This small joint connects the melting end of a fuse link to its flexible tail. The tail is copper rope, 6.5 mm across with 25 mm² of copper. At the other end are two wires, 2.4 mm between centres: a copper element of 1.6 mm and a stainless strain wire of 0.8 mm.

In service it carries 100 A and a steady pull of 33 N. When the wires melt, the tail snatches it 120 mm down, out of a paper sheath with a 9.9 mm bore and along a 13 mm liner. It must not catch on either, and the tail must stay attached. The sheath fills with hot gas at that moment. Plan for 20,000 a year.

Crimping holds all three strands without solder, which could soften in the hot gas. Soft copper suits it. The blank is formed in a header, which extrudes the tail's pocket without cutting chips, and the wire seats are drilled afterwards. Heading hardens the copper, so the sleeve is then annealed; otherwise its wall could crack or spring back in the crimp.

The outside is 9 mm, which leaves 0.45 mm a side in the sheath. It is a plain cylinder, with no shoulder to catch.

The tail's pocket is 7 mm wide and 12 mm deep. Its 1 mm wall has a section of 25 mm², the same as the rope, so the joint isn't a hot spot. The two wire seats at the other end are 5 mm deep. The model shows them crimped shut on the wires; they are drilled 1.7 and 0.9 mm, so that the wires go in. In a length of 23 mm, more than 3 mm of solid copper remains between pocket and seats. The sleeve is tinned.

The model, in CadQuery:

```python
"""Crimp sleeve. Crimped on the tail below, and on element and strain wire above."""

from math import radians, tan
import cadquery as cq

ELEMENT_D = 1.6
ELEMENT_X = -0.8
STRAIN_D = 0.8
STRAIN_X = 1.6
WIRE_GRIP = 5
TAIL_GRIP = 12
TAIL_BORE = 7
LINK_SLEEVE_D = 9
LINK_SLEEVE_L = 23


def drilled(d, depth):
    """A drilled hole from z = 0 upward, with its 118 degree point."""
    return (
        cq.Workplane("XZ")
        .polyline([(0, 0), (d / 2, 0), (d / 2, depth), (0, depth + d / 2 / tan(radians(59)))])
        .close()
        .revolve(360, (0, 0, 0), (0, 1, 0))
    )


def wire_seats():
    """The seats of element and strain wire as crimped shut, from z = 0 upward."""
    element = drilled(ELEMENT_D, WIRE_GRIP).translate((ELEMENT_X, 0, 0))
    strain = drilled(STRAIN_D, WIRE_GRIP).translate((STRAIN_X, 0, 0))
    return element.union(strain)


sleeve = (
    cq.Workplane("XY")
    .circle(LINK_SLEEVE_D / 2)
    .extrude(LINK_SLEEVE_L)
    .cut(drilled(TAIL_BORE, TAIL_GRIP))
    .cut(wire_seats().rotate((0, 0, 0), (1, 0, 0), 180).translate((0, 0, LINK_SLEEVE_L)))
)

result = sleeve
```
